- Function: lets a limb support slide along an arm, and locks it there by hand.
- The arm is a hollow bar of 25.4 × 12.7 mm with walls of 2 mm, its long edges rounded to 2 mm, hard anodised. It lies on the support's plate (z = 0) and this part closes round it. y runs along the bar, x across it.
- Plate: four M4 threads at x = ±25.3, y = ±27.
- Lock: a hand lever with an M6 stud at x = 0, y = 0. It presses the bar through a loose brass disc, 12 mm across and 2.28 mm thick, which must not fall out while the part slides.
- Loads: 200 N along the bar when locked; 13 Nm of twist about the bar, reversing.
- Mass counts, because the drive lifts it.
- Each machine has two: 400 a year.

Locking 200 N between two faces at a friction of 0.15 takes 670 N from the stud. That force bends the piece over the bar, so the middle is a bridge, 30 mm long and 5 mm thick. A boss on it raises the top to 23 mm and gives the M6 thread 7.5 mm. Beside the boss the bridge sees about 16 MPa from locking alone.

While the part slides, the twist is taken at the corners. Four jaws grip the bar's edges over a length of 82 mm, each with a lip 3.2 mm over its top, of which 1.2 mm meets the flat inside the rounded edge. Locked, the bar lies 0.3 mm under these lips, and the stud takes the twist: 13 Nm over the 10.7 mm from the stud to the edge of the bar's flat is 1215 N. The bridge then sees about 28 MPa, still far below the 276 MPa at which 6061-T6 yields. Between the jaws the roof is cut away and the flanks are waisted to 34 mm, which saves mass where little force runs.

The channel leaves 0.15 mm on each side of the bar. A shallow pocket in its roof keeps the brass disc in place. Flanges 5 mm thick take the M4 screws.

6061 is milled from above for jaws and flanges, then from below for the channel, and hard anodised because it slides on a hard coat.

The model, in build123d:

```python
"""Carriage. Four jaws and a bridge over the bar; z from the plate behind it."""

import math
from build123d import *

CLEAR = {2: 2.4, 3: 3.4, 4: 4.5, 5: 5.5, 6: 6.6, 8: 8.5}
bar_width = 25.4
bar_depth = 12.7
slide_play = 0.15
carriage_length, carriage_width, carriage_flange, carriage_height, carriage_boss = 82, 60, 5, 18, 23
jaw_width, waist_width, waist_length, window_width, bridge_length = 41, 34, 14, 19, 30
carriage_screws = [(x, y) for x in (-25.3, 25.3) for y in (-27, 27)]
thrust_d, thrust_height = 12, 2.28


def on_top(points, z):
    return [Pos(x, y, z) for x, y in points]


def under(points, z):
    return [Pos(x, y, z) * Rot(180, 0, 0) for x, y in points]


def outline(corners, plane=Plane.XY):
    """A closed sketch; a third number is the radius of that corner."""
    with BuildSketch(plane) as shape:
        with BuildLine():
            Polyline(*[c[:2] for c in corners], close=True)
        make_face()
        for x, y, *radius in corners:
            if radius:
                fillet(shape.vertices().sort_by_distance((x, y, 0))[0], radius[0])
    return shape.sketch


def both_sides(corners):
    """The corners of one half, and their mirror image across x = 0."""
    return corners + [(-c[0], *c[1:]) for c in reversed(corners)]


def slab(sketch, z0, z1, mode=Mode.ADD):
    extrude(sketch.moved(Pos(0, 0, z0)), z1 - z0, dir=(0, 0, 1), mode=mode)


def block(x0, x1, y0, y1, z0, z1, mode=Mode.ADD):
    with Locations(((x0 + x1) / 2, (y0 + y1) / 2, (z0 + z1) / 2)):
        Box(abs(x1 - x0), abs(y1 - y0), abs(z1 - z0), mode=mode)


def drill(places, diameter, depth):
    with Locations(*places):
        Cylinder(diameter / 2, depth, align=(Align.CENTER, Align.CENTER, Align.MAX), mode=Mode.SUBTRACT)


def carriage_flank(x):
    """One waisted flank, from the lower end to the upper."""
    end, run = carriage_length / 2, abs(x) - waist_width / 2
    waist = math.copysign(waist_width / 2, x)
    return [(x, -end, 2), (x, -waist_length / 2 - run * 0.7, 2), (waist, -waist_length / 2, 5), (waist, waist_length / 2, 5), (x, waist_length / 2 + run * 0.7, 2), (x, end, 2)]


channel, end = bar_depth + 2 * slide_play, carriage_length / 2
with BuildPart() as carriage:
    slab(outline(both_sides(carriage_flank(carriage_width / 2))), 0, carriage_height)
    for way in (1, -1):
        block(way * jaw_width / 2, way * carriage_width, -end, end, carriage_flange, carriage_height, Mode.SUBTRACT)
        window = [(window_width / 2, way * bridge_length / 2, 5), (window_width / 2, way * (end + 5))]
        slab(outline(both_sides(window)), 0, carriage_height, Mode.SUBTRACT)
    with BuildSketch(Plane.XY.offset(carriage_height)):
        RectangleRounded(14, bridge_length - 4, 3)
    extrude(amount=carriage_boss - carriage_height)
    block(-bar_width / 2 - slide_play, bar_width / 2 + slide_play, -end, end, 0, channel, Mode.SUBTRACT)
    drill(under([(0, 0)], channel), thrust_d + 0.4, thrust_height + 0.2)
    drill([Pos(0, 0, carriage_boss)], 6, carriage_boss)
    drill(on_top(carriage_screws, carriage_flange), CLEAR[4], carriage_flange)

result = carriage.part
```
